Please design the muscle of an intestinal crawler: the length between its two hubs. It must lengthen by 13 mm and bend through a right angle in any direction, then return by itself.

The hubs' faces stand 52 mm apart at rest. Each hub may reach 3 mm into your part, and will be shaped to plug whatever you leave open. Four air lines are available, at 50 kPa in work and 60 kPa at the relief valve.

Through the middle runs a tool tube with lines looped round it, 5.6 mm across in all. They must stay free. A flat-wire coil will be built in to guard that space: 6.3 mm inside, 6.6 mm outside, 50.4 mm long, centred.

Outside, stay under 15 mm. Film sleeves of 12.8 mm adjoin both ends, and their edges should not meet the gut first. At full stroke some push must remain for the head's drag. Wet, body-warm, one trip each; 60 a year.

Four lines suggest four chambers: all filled, they stretch the body; two, they bend it. I mould it in one piece of Shore 10 A silicone, so the rubber is also hinge and return spring.

The bore is 6 mm, which clears the loops by 0.2 mm a side and covers the coil with 0.15 mm of rubber. The chambers lie on the diagonals between radii 3.7 and 5.4 mm, with 1 mm webs and rounded corners.

Unrestrained it would swell, so 22 grooves between 23 ribs hold thread hoops. The air then pushes on π/4 x (12.5² - 6²) = 94 mm², or 4.7 N at 50 kPa. I estimate 3.3 N of recoil at 13 mm. Recoil and bending moment are still to be measured.

Collars of 12.9 mm at both ends shield the sleeves' edges. Inboard of each, a plain groove leaves room for a binding.

Bore and chambers run right through. Five straight cores can so be held at both ends and drawn, and the hubs plug the openings.

The part in build123d (millimetres):

```python
"""Actuator. Bore and chambers run right through; the hubs' bungs shut the chambers. The coil is moulded into the inner wall."""

from build123d import *

BODY_LENGTH = 52
BODY_D = 12.7  # midway between crest and groove
COLLAR_D, COLLAR_LENGTH = 12.9, 1.6
RIBS, RIB_PITCH, RIB_HEIGHT, GROOVE_WIDTH = 23, 2, 0.4, 0.3
GROOVE_D = BODY_D - RIB_HEIGHT
BORE_D = 6
CHAMBER_IN_R, CHAMBER_OUT_R, CHAMBER_CORNER_R, WEB = 3.7, 5.4, 0.5, 1
COIL_WIDTH, COIL_THICKNESS, COIL_TURNS, COIL_PITCH = 0.3, 0.15, 42, 1.2  # flat catheter wire
COIL_COVER = 0.15  # of rubber, between wire and bore
LEAD_IN = 0.3
HALF_LENGTH = BODY_LENGTH / 2
COIL_R, COIL_X = (BORE_D + COIL_THICKNESS) / 2 + COIL_COVER, -COIL_TURNS * COIL_PITCH / 2
GROOVES = [(k - RIBS / 2) * RIB_PITCH for k in range(RIBS + 1)]


def actuator_skin():
    """The outside of the actuator: a collar at each end, and round ribs between flat grooves."""
    floor, crest, shoulder = GROOVE_D / 2, GROOVE_D / 2 + RIB_HEIGHT, HALF_LENGTH - COLLAR_LENGTH
    with BuildPart() as skin:
        with BuildSketch():
            with BuildLine():
                for start, end in zip(GROOVES, GROOVES[1:]):
                    ThreePointArc((start + GROOVE_WIDTH / 2, floor), ((start + end) / 2, crest), (end - GROOVE_WIDTH / 2, floor))
                for x in GROOVES[1:-1]:
                    Line((x - GROOVE_WIDTH / 2, floor), (x + GROOVE_WIDTH / 2, floor))
                collar = [(GROOVES[-1] - GROOVE_WIDTH / 2, floor), (shoulder, floor), (shoulder + LEAD_IN, COLLAR_D / 2), (HALF_LENGTH, COLLAR_D / 2), (HALF_LENGTH, 0)]
                Polyline(*collar, *[(-x, r) for x, r in reversed(collar)])
            make_face()
        revolve(axis=Axis.X)
    return skin.part


def chamber_section(over=0):
    with BuildSketch() as section:
        Circle(CHAMBER_OUT_R + over)
        Circle(CHAMBER_IN_R - over, mode=Mode.SUBTRACT)
        for angle in (0, 90):
            Rectangle(BODY_D, WEB - 2 * over, rotation=angle, mode=Mode.SUBTRACT)
        fillet(section.vertices(), CHAMBER_CORNER_R + over)
    return section.sketch


def bore_and_chambers(length=BODY_LENGTH):
    with BuildPart() as hollows:
        with BuildSketch(Plane.YZ.offset(-HALF_LENGTH)):
            Circle(BORE_D / 2)
            add(chamber_section())
        extrude(amount=length)
    return hollows.part


def make_bore_coil():
    """Open turns of flat wire that keep the chambers from closing the bore. It is buried in the rubber, and both its ends lie over the spigots, where nothing flexes"""
    with BuildPart() as coil:
        with BuildLine() as turn:
            Helix(COIL_PITCH, COIL_TURNS * COIL_PITCH, COIL_R, direction=(1, 0, 0))
        with BuildSketch(Plane(turn.line @ 0, x_dir=(0, 0, 1), z_dir=turn.line % 0)):
            Rectangle(COIL_THICKNESS, COIL_WIDTH)
        sweep(is_frenet=True)
    return coil.part


with BuildPart() as actuator:
    add(actuator_skin())
    add(bore_and_chambers(), mode=Mode.SUBTRACT)
    add(Pos(COIL_X, 0, 0) * make_bore_coil(), mode=Mode.SUBTRACT)

result = actuator.part
```
